- Two of these carry a removable deck with a valve bank, one on each side plate of a boom's column.
- The side plates' inner faces are 220 from the column's middle.
- The deck plate is 20 thick, 160 wide and 438 long, so it ends 1 short of each side plate. It lies on the ledges and has M16 threads 170 from the middle, 110 apart.
- Screws go in from below, with lock washers 25.4 across.
- With the deck off, a slew drive with a 230 round flange is hoisted up between the ledges, on the column's middle.
- Load: a deck of about 70 kg that overhangs to the rear, and a person leaning on it with 1 kN, 240 behind the ledges' middle.
- Open to weather and vibration. Needed: 80 a year.

The drive's flange decides how far this ledge may stick out: it needs 115 from the middle, so at most 105 is left beside each wall. I take 75, which leaves 30 mm at each side of the flange during the lift.

It is a flat piece of 20 mm S355, laser-cut and welded to the side plate along its full 160 edge, as long as the deck plate is wide. The deck plate ends 1 short of the side plate, so a 6 mm fillet on top of the ledge would reach 5 under it and hold it up. The top of the welded edge therefore has a bevel of 8 x 45°, which is welded full and ground flush. Below, a 6 mm fillet does. The two holes lie 50 from the wall, so a 25.4 washer has solid plate under it and a key gets past the weld. They are 17.5 for M16, which takes up welding error between the two sides.

Overhang and person make about 0.17 kN m on each ledge, or 1.5 kN over the 110 pitch, which is small for M16. The free corners are rounded to R12, because loads swing past them.

CAD program (build123d, mm):

```python
"""Deck ledge. X runs inward from the cheek."""

from build123d import *

CLEAR = {5: 5.5, 6: 6.6, 8: 9, 10: 11, 12: 13.5, 16: 17.5, 20: 22, 24: 26}
CHEEK_T, CHEEK_IN = 20, 220
TIE_W = 160
LEDGE_W, DECK_SCREW_AT, DECK_SCREW_PITCH = 75, 170, 110
TOE = 12
LEDGE_BEVEL = 8  # on top of the welded edge: its weld is ground flush, so that the deck plate lies flat


def outline(*corners):
    """A sketch from corners (x, y) or (x, y, radius)."""
    with BuildSketch() as sketch:
        with BuildLine():
            Polyline(*[c[:2] for c in corners], close=True)
        make_face()
        for x, y, *radius in corners:
            if any(radius):
                fillet(sketch.vertices().sort_by_distance((x, y, 0))[0], radius[0])
    return sketch.sketch


with BuildPart() as ledge:
    extrude(outline((0, -TIE_W / 2), (LEDGE_W, -TIE_W / 2, TOE), (LEDGE_W, TIE_W / 2, TOE), (0, TIE_W / 2)), CHEEK_T)
    chamfer(ledge.edges().group_by(Axis.Z)[-1].sort_by(Axis.X)[0], LEDGE_BEVEL)
    with Locations((CHEEK_IN - DECK_SCREW_AT, 0)), GridLocations(0, DECK_SCREW_PITCH, 1, 2):
        Hole(CLEAR[16] / 2)

result = ledge.part
```
